We tension a lift belt by pulling its upper idler upward. I need the nut piece that links idler and jack screw; 200 a year.

The idler's M10 bolt comes through a 6 mm plate and reaches 15 mm behind that plate's back face. Call that face y = 0, plus to the rear, and the bolt's axis z = 0. The jack screw is M6. It hangs from the column's lid at y = 10, and its tip is at z = 24 before tensioning. The lid's underside is at z = 56. The piece rises by up to 6 mm with the plate.

An energy chain passes behind at y = 22 when the lift is at the top, so stay in front of it. Sideways there is 120 mm of free channel.

The belt pulls the idler down with up to 4,100 N, at the lift drive's peak force. Dry, indoors, set once and rarely touched again.

Two threads at right angles are all that is needed, so this is a piece of 6061 flat bar, sawn to 25 x 20 x 50 mm, then drilled and tapped in a jig.

The chain behind leaves 22 mm, and 20 mm of depth keeps 2 mm clear of it. The M10 thread goes right through that depth, so the bolt engages for its full 15 mm.

The M6 thread enters from the top at y = 10, the middle of the bar. The top is at z = 35, so the screw engages by 11 mm before tensioning and by about 14 mm once the belt is tight. With three quarters of the thread's cylinder in shear, 4,100 / (0.75 x π x 6 x 14) gives 21 MPa, low for 6061. The thread is 20 mm deep, so the screw never bottoms, and its drill point still ends 6.5 mm above the M10 hole.

Drawn up fully, the top stands at z = 41, well below the lid.

The model, in CadQuery:

```python
"""Tension block. The nut of the idler's screw. The jack screw in the lid draws it up until each strand has 1,200 N: the free strand then sounds at 44 Hz.
With the carriage lowest the short strand sheds 93% of the load, so it stays taut up to 1,290 N; the tight one has 1,730 N at most at the rated force, and 2,050 N at the drive's peak of 2,000 N.
It is drawn in its place in the robot: the plate's back face, y = 0 in the brief, is at y = -100 here, and the bolt's axis, z = 0 in the brief, at z = 1613."""

import cadquery as cq

PITCH = {6: 1}
TAP_DRILL = {6: 5}
RAIL_SEAT = -100
IDLER_Z = 1613


def tapped(d, depth):
    """Cutter for a blind tapped hole, down from the origin. Threads are plain at the major diameter; blind holes end in the drill's point."""
    r = d / 2
    core, floor = TAP_DRILL[d] / 2, depth + 2 * PITCH[d]
    return (
        cq.Workplane("XZ")
        .polyline([(0, 0.5), (r, 0.5), (r, -depth), (core, -depth), (core, -floor), (0, -floor - 0.6 * core)])
        .close()
        .revolve(360, (0, 0), (0, 1))
    )


thick = 50

result = (
    cq.Workplane("XY", origin=(0, RAIL_SEAT + 10, IDLER_Z - 15))
    .box(25, 20, thick, centered=(True, True, False))
    .faces("<Y")
    .workplane(origin=(0, RAIL_SEAT, IDLER_Z))
    .hole(10)
    .cut(tapped(6, 20).translate((0, RAIL_SEAT + 10, IDLER_Z + 35)))
)
```
